Fixtures are screwed to this turning part of a rotary table on a milling machine. Heights count from the end face of the hub that drives it.

- Hub: spigot 79.98 mm across, 3.5 mm high; eight M6 threads, 10.5 mm deep, on 56 mm. A 6 mm dowel stands out 8 mm on the same circle, midway between two threads.
- Fixtures: spigot 25 mm across and 15 mm long, eight M6 screws on 125 mm.
- A cover plate, 99.8 mm across and 5.9 mm thick, with a 26 mm hole and four M3 screws on 75 mm, hides the hub screws below the fixture face.
- A fixed seal carrier, 143.8 mm across, ends at -4 mm; the housing rim around it at -7 mm. Flood coolant must be kept off the seal. The table tilts by up to 110 degrees either way; the seal has a dust lip on its outer side.
- Fixture face at +30 mm at most; diameter 155 mm at most.
- Load: 20 kg, and 500 N in any direction; 36 N m of torque.
- Run-out 0.05 mm.
- 300 a year.

Run-out decides how this part is made. It is turned from 42CrMo4, and the hub seat and fixture face are ground. Steel also suits threads that are used at every change of fixture.

The 24 mm body is a sum: 17 mm from the face to the bottom of the centre bore, a closed floor of 4 mm, and 3 mm of socket for the hub. The bore starts under the 6 mm recess for the cover plate, so it guides the last 9 mm of a fixture's spigot. The fixture threads are blind, 14 mm deep, so no coolant runs through them to the seal.

Eight M6 screws, sunk under the cover plate, clamp the hub. At 7.5 kN each and a friction of 0.15 they hold 8 × 7.5 × 28 × 0.15 = 252 N m, against 36 N m.

The rim is 150 mm across and carries a skirt 3 mm deep. It overlaps the seal carrier by 2 mm, with 0.6 mm of air all round, and sheds coolant outside it while the table is level. Once the table tilts, flood coolant can run in through this gap and reach the seal. The part therefore misses that need, and the dust lip does not make up for it: it stops dust and splashes, not flood coolant. The seal must be turned round, so that its sprung main lip faces the coolant and the dust lip the grease. That keeps coolant out of the drive, but the seal still gets wet. To keep it dry, a second, rubbing seal would have to stand ahead of it, and the 1 mm between carrier and underside has no room for one.

CAD program (CadQuery, mm):

```python
"""Platter. z = 0 lies 15 mm below the hub's end face, so the fixture face, 21 mm above that end face, is at z = 36."""

import cadquery as cq
from math import dist

CLEAR = {3: 3.4, 4: 4.5, 5: 5.5, 6: 6.6, 25: 25.5}
HEAD = {3: 6.8, 5: 10, 6: 11}  # countersink for M3, counterbores for M5 and M6
PITCH = {3: 0.5, 4: 0.7, 5: 0.8, 6: 1, 25: 1.5}
LEAD_IN = 1
TAP_ROOM, CONE = 2.5, 0.18  # pitches drilled beyond a blind thread; a drill's point, as a share of its diameter
DOWEL_D = 6
BREAK = 0.4  # cut edges that a hand meets
FIXTURE_TAP = (6, 14)
PLATE_TAP = (3, 6)
XR_D = 80
HUB_FRONT = 15
HUB_PCD = 56
UNDERSIDE = 12
HUB_SCREWS = 8
HUB_START = 22.5
SKIRT_D, SKIRT_L = 145, 3  # the seal carrier stands above the housing rim, inside the skirt
PLATTER_D, PLATTER_T, PLATTER_PCD, PLATTER_ANGLE, CENTRE_D, CENTRE_DEPTH = 150, 27, 125, 17, 25, 17
PLATTER_TOP, PLATTER_SINK = UNDERSIDE - SKIRT_L + PLATTER_T, 14
PLATE_D, PLATE_T, PLATE_PCD, PLATE_ANGLE = 100, 6, 75, 49
PLATTER_HOLES, PLATE_SCREWS = 8, 4


def section(corners):
    """The half section of a turned piece, from corners (diameter, z) or (diameter, z, chamfer)."""
    plain, points = [(c[0] / 2, c[1]) for c in corners], []
    for k, (corner, p) in enumerate(zip(corners, plain)):
        if len(corner) == 2:
            points.append(p)
        else:
            for q in plain[k - 1], plain[(k + 1) % len(plain)]:
                points.append(tuple(a + (b - a) * corner[2] / dist(p, q) for a, b in zip(p, q)))
    return points


def turned(corners):
    return cq.Workplane("XZ").polyline(section(corners)).close().revolve(360, (0, 0, 0), (0, 1, 0))


def circle(pcd, count, z=0, start=0):
    """Places on a bolt circle, evenly spaced."""
    return cq.Workplane("XY", origin=(0, 0, z)).polarArray(pcd / 2, start, 360, count)


def at(places, tool):
    """The tool, repeated at each of the places."""
    return places.eachpoint(lambda loc: tool.val().moved(loc), useLocalCoordinates=True)


def tapped(m, depth):
    """A blind thread going down from z = 0, in its deeper tap drill hole."""
    core, floor = m - PITCH[m], -depth - TAP_ROOM * PITCH[m]
    return turned([(0, 0), (m, 0), (m, -depth), (core, -depth), (core, floor), (0, floor - CONE * core)])


def lead_in(d, size=LEAD_IN):
    """The chamfer of a bore that a seal passes or a hand meets, going down from z = 0."""
    return turned([(0, 0), (d + 2 * size, 0), (d, -size), (0, -size)])


SOCKET = [(XR_D, UNDERSIDE, 0.5), (XR_D, HUB_FRONT), (0, HUB_FRONT)]  # takes the hub's spigot
PLATTER = [(PLATE_D, PLATTER_TOP, 0.3), (PLATTER_D, PLATTER_TOP, 0.6), (PLATTER_D, UNDERSIDE - SKIRT_L, 0.6), (SKIRT_D, UNDERSIDE - SKIRT_L, 0.3), (SKIRT_D, UNDERSIDE),
           *SOCKET, (0, PLATTER_TOP - CENTRE_DEPTH), (CENTRE_D, PLATTER_TOP - CENTRE_DEPTH), (CENTRE_D, PLATTER_TOP - PLATE_T, 0.3), (PLATE_D, PLATTER_TOP - PLATE_T)]

fixture_holes = circle(PLATTER_PCD, PLATTER_HOLES, PLATTER_TOP, PLATTER_ANGLE)
plate_holes = circle(PLATE_PCD, PLATE_SCREWS, PLATTER_TOP - PLATE_T, PLATE_ANGLE)
top = cq.Workplane("XY", origin=(0, 0, PLATTER_TOP))

platter = (
    turned(PLATTER)
    .cut(at(fixture_holes, tapped(*FIXTURE_TAP)))
    .cut(at(fixture_holes, lead_in(FIXTURE_TAP[0], BREAK)))
    .copyWorkplane(top)
    .polarArray(HUB_PCD / 2, HUB_START, 360, HUB_SCREWS)
    .cboreHole(CLEAR[6], HEAD[6], PLATTER_SINK)
    .copyWorkplane(top)
    .pushPoints([(0, -HUB_PCD / 2)])
    .hole(DOWEL_D)
    .cut(at(plate_holes, tapped(*PLATE_TAP)))
)

result = platter
```
